This is the part that squeezes the packing round a valve's sliding plate. Fitters tighten it with the line running.

Heights are from the mouth of the packing box. The box is 95 × 19 mm with full-round ends, and new packing, once squeezed, starts 6.5 mm down. The plate, 82 × 6 mm, passes through the middle. Two M12 bolts stand 68 mm to each side of centre, in line with the plate's width, and end 55 mm up. Each carries two 3 mm washers and a 10.8 mm nut. When the valve shuts, a fork on the plate comes down to 38 mm above the mouth.

Leave at least 10 mm of take-up. The plate must never rub on this part. Some valves stand outdoors. 1,500 a year.

A bar with a nose does the job: two nuts pull the bar and the nose presses on the packing. Cast steel takes the bending, and investment casting gives the slot and nose to size without machining. It is painted for outdoor use.

The nose is 28.5 mm long. With its tip on new packing, once squeezed, the bar's underside stands 22 mm above the mouth, well over the 10 mm of take-up asked for. The bar is 12 mm thick, so its top is at 34 mm, 4 mm below the fork. Washers and nuts reach 50.8 mm, within the bolts' 55 mm.

The nose measures 94.2 × 18.2 mm, 0.4 mm clear of the box all round. The slot is 84 × 8 mm, 1 mm clear of the plate, so while the packing keeps the plate central and the bar is level, the nose meets the box before the slot can touch the plate. That leaves a nose wall of 5.1 mm. Holes of 14 mm let the bar tilt a little on the bolts while the nuts are evened up. Too much tilt makes the plate rub: the nose starts only 6.5 mm deep in the box, and at 1° the top of the slot, 34 mm above the mouth, can shift 0.4 + 0.6 = 1 mm and touch the plate's edge. That is one nut 2.4 mm lower than the other, so fitters must start with the bar level and tighten the nuts alternately, half a turn (0.9 mm) at a time.

CAD program (CadQuery, mm):

```python
"""Gland. The origin is under the bar, where the nose begins."""

import cadquery as cq

PAD_Z = 128
BOX_L = 95
BOX_W = 19
BOX_DEPTH = 28
BOX_Z = PAD_Z - BOX_DEPTH
GATE_R = 41
GATE_T = 6
WIPER_T = 2
BRAID = 6.5
LAYERS = 3
GLAND_Z = 150
GLAND_T = 12
GLAND_Y = 16
GLAND_X = 68
GLAND_PLAY, GLAND_SLOT, GLAND_HOLE = 0.4, 1, 14  # play in the box and round the gate (the sliding plate); diameter of the bolt holes
NOSE_L = GLAND_Z - (BOX_Z + WIPER_T + LAYERS * BRAID)

bar = (
    cq.Workplane("XY")
    .slot2D(2 * GLAND_X + 2 * GLAND_Y, 2 * GLAND_Y)
    .extrude(GLAND_T)
    .faces("|Z")
    .edges()
    .fillet(1.5)
)
nose = (
    cq.Workplane("XY")
    .slot2D(BOX_L - 2 * GLAND_PLAY, BOX_W - 2 * GLAND_PLAY)
    .extrude(-NOSE_L)
)
gate = (
    cq.Workplane("XY")
    .slot2D(2 * GATE_R + 2 * GLAND_SLOT, GATE_T + 2 * GLAND_SLOT)
    .extrude(NOSE_L, both=True)
)
bolts = (
    cq.Workplane("XY")
    .pushPoints([(-GLAND_X, 0), (GLAND_X, 0)])
    .circle(GLAND_HOLE / 2)
    .extrude(GLAND_T, both=True)
)

# the corner between nose and bar
corner = cq.selectors.BoxSelector(
    (-BOX_L / 2, -BOX_W / 2, -1), (BOX_L / 2, BOX_W / 2, 1), boundingbox=True
)

result = bar.union(nose).edges(corner).fillet(1).cut(gate).cut(bolts)
```
